This part forms the roof and both side walls of a microwave oven's cavity, and must hold in 2,450 MHz waves, steam and grill heat. Measured from the cavity's centre (y to the rear) and in height from the worktop, it is welded to front and rear plates whose inner faces lie at y = ±139.2, and to a floor pan 306 wide whose upturned rim spans heights 42 to 51; the clear height over the floor is 205. The right wall feeds microwaves through a 66 × 36 port at y 10, height 132, with a mica cover on 3 mm rivets 74 apart, takes in lamp-side air round y -63, height 175, and passes wires under the floor through a 7 mm grommet at y -55, height 35.3. Air leaves on the left round y 80, height 190, where the outer case is 15 mm away; the door hinges are welded to that wall at heights 29 to 36 and 235 to 244. Grill tubes shine through 244 × 69 in the roof's middle. We need 200,000 a year.

One sheet bent into a U gives roof and walls without a seam between them. It is DC01 steel, 0.5 mm, blanked and bent, then enamelled after welding against steam and heat.

The walls run down to height 29, below the floor, to give the lower hinge its weld face and the grommet its hole. At front and rear, 8 mm flanges turn outward for spot welding; they fit the 15 mm beside the left wall. A flange can't follow the rounded roof corner, so the flanges stop short with 0.6 mm reliefs, and there the sheet itself runs up to the plates, to be closed with a weld bead.

Air passes 78 holes on the right and 108 on the left. Each is 3.5 mm across, against a 122 mm wavelength. The roof opening is left plain, for a perforated screen welded over it.

CAD program (FreeCAD, mm):

```python
"""Cavity wrap. Flanges lap the front and rear plates; at the corners the sheet itself runs up to them, and is welded shut."""

import math

import FreeCAD as App
import Part
from FreeCAD import Vector

DEPTH = 280
THIN = 0.5
PLATE = 0.8
BEND = 1
MID_X = 169
CAVITY_W, FLOOR, ROOF, WALL_FOOT, FLANGE = 306, 42, 247, 29, 8
VENT_D = 3.5
TABLE = (MID_X, DEPTH / 2)
GRILL = (244, 69)
GROMMET_AT, GROMMET_D = (85, 35.3), 7
ANTENNA = (150, 175)
PORT_Z = 132
RIVET_PITCH = 74
DUCT_Y = 58
LAMP_AT = (18, 19)

X, Y, Z = Vector(1, 0, 0), Vector(0, 1, 0), Vector(0, 0, 1)

m, end, relief = THIN / 2, DEPTH / 2 - PLATE, 0.6
x, z, root = CAVITY_W / 2 + m, ROOF + m, end - THIN - BEND - 0.5
xs, zs = (10 - x, x - 10), (FLOOR + 7, ROOF - 15)


def grid(at, pitch, counts, stagger=0):
    """Points in columns; every other column is shifted by stagger."""
    return [(at[0] + (i - (counts[0] - 1) / 2) * pitch[0], at[1] + (j - (counts[1] - 1) / 2) * pitch[1] + (i % 2 - 0.5) * stagger)
            for i in range(counts[0]) for j in range(counts[1])]


def block(length, width, height, centre):
    """Box centred on a point."""
    return Part.makeBox(length, width, height, centre - Vector(length / 2, width / 2, height / 2))


def edges_along(shape, axis):
    """Straight edges parallel to axis."""
    return [e for e in shape.Edges if e.Curve.Direction.cross(axis).Length < 1e-6]


def bent_block(width, length, foot, top, radius):
    """Block standing on foot, with its two long top edges rounded."""
    body = Part.makeBox(width, length, top - foot, Vector(-width / 2, -length / 2, foot))
    return body.makeFillet(radius, [e for e in edges_along(body, Y) if e.CenterOfMass.z > foot + 1])


def flange(origin, out, inside):
    """Profile of a flange bent outward from the sheet whose inner face is at inside."""
    outside, bend = inside + THIN, end - THIN - BEND

    def at(u, v):
        return origin + out * u + Y * v

    def arc_middle(radius):
        reach = radius * math.sqrt(0.5)
        return at(outside + BEND - reach, bend + reach)

    return Part.Face(Part.Wire([
        Part.makePolygon([at(inside, bend), at(inside, root - 1), at(outside, root - 1), at(outside, bend)]),
        Part.Arc(at(outside, bend), arc_middle(BEND), at(outside + BEND, end - THIN)).toShape(),
        Part.makePolygon([
            at(outside + BEND, end - THIN),
            at(outside + FLANGE, end - THIN),
            at(outside + FLANGE, end),
            at(outside + BEND, end),
        ]),
        Part.Arc(at(outside + BEND, end), arc_middle(BEND + THIN), at(inside, bend)).toShape(),
    ]))


def drill(points, d, wall):
    """Round holes through the side wall whose middle is at wall."""
    return [Part.makeCylinder(d / 2, 2, Vector(wall - 1, py, pz), X) for py, pz in points]


# The sheet, bent over the cavity
outer = bent_block(CAVITY_W + 2 * THIN, 2 * end, WALL_FOOT, ROOF + THIN, 3 + THIN)
inner = bent_block(CAVITY_W, 2 * end + 2, WALL_FOOT - 1, ROOF, 3)
wrap = outer.cut(inner)

# Room for the flanges, with relief at their ends
for y in (-(root + end) / 2, (root + end) / 2):
    wrap = wrap.cut(block(2 * x + 2, end - root, zs[1] - zs[0] + 2 * relief, Vector(0, y, (zs[0] + zs[1]) / 2)))
    wrap = wrap.cut(block(xs[1] - xs[0] + 2 * relief, end - root, 2, Vector(0, y, z)))

# Flanges
side = flange(Z * zs[0], X, CAVITY_W / 2).extrude(Z * (zs[1] - zs[0]))
top = flange(X * xs[0], Z, ROOF).extrude(X * (xs[1] - xs[0]))
for lip in (side, side.mirror(Vector(), X), top):
    wrap = wrap.fuse([lip, lip.mirror(Vector(), Y)])
wrap = wrap.removeSplitter()

# Vents, grill, and the port with its rivets and grommet
port = (ANTENNA[0] - TABLE[1], PORT_Z)
grill_cut = block(*GRILL, 2, Vector(0, 0, z))
grill_cut = grill_cut.makeFillet(3, edges_along(grill_cut, Z))
port_cut = block(2, 66, 36, Vector(x, *port))
port_cut = port_cut.makeFillet(5, edges_along(port_cut, X))
wrap = wrap.cut(
    drill(grid((DUCT_Y + LAMP_AT[1] - TABLE[1], ANTENNA[1]), (4.5, 5), (6, 13), 2.5), VENT_D, x)
    + drill(grid((80, 190), (4.5, 5), (12, 9), 2.5), VENT_D, -x)
    + [grill_cut]
    + drill(grid(port, (RIVET_PITCH, 0), (2, 1)), 3.4, x)
    + drill([(GROMMET_AT[0] - TABLE[1], GROMMET_AT[1])], GROMMET_D, x)
    + [port_cut]
)

result = wrap
Part.show(result)
```
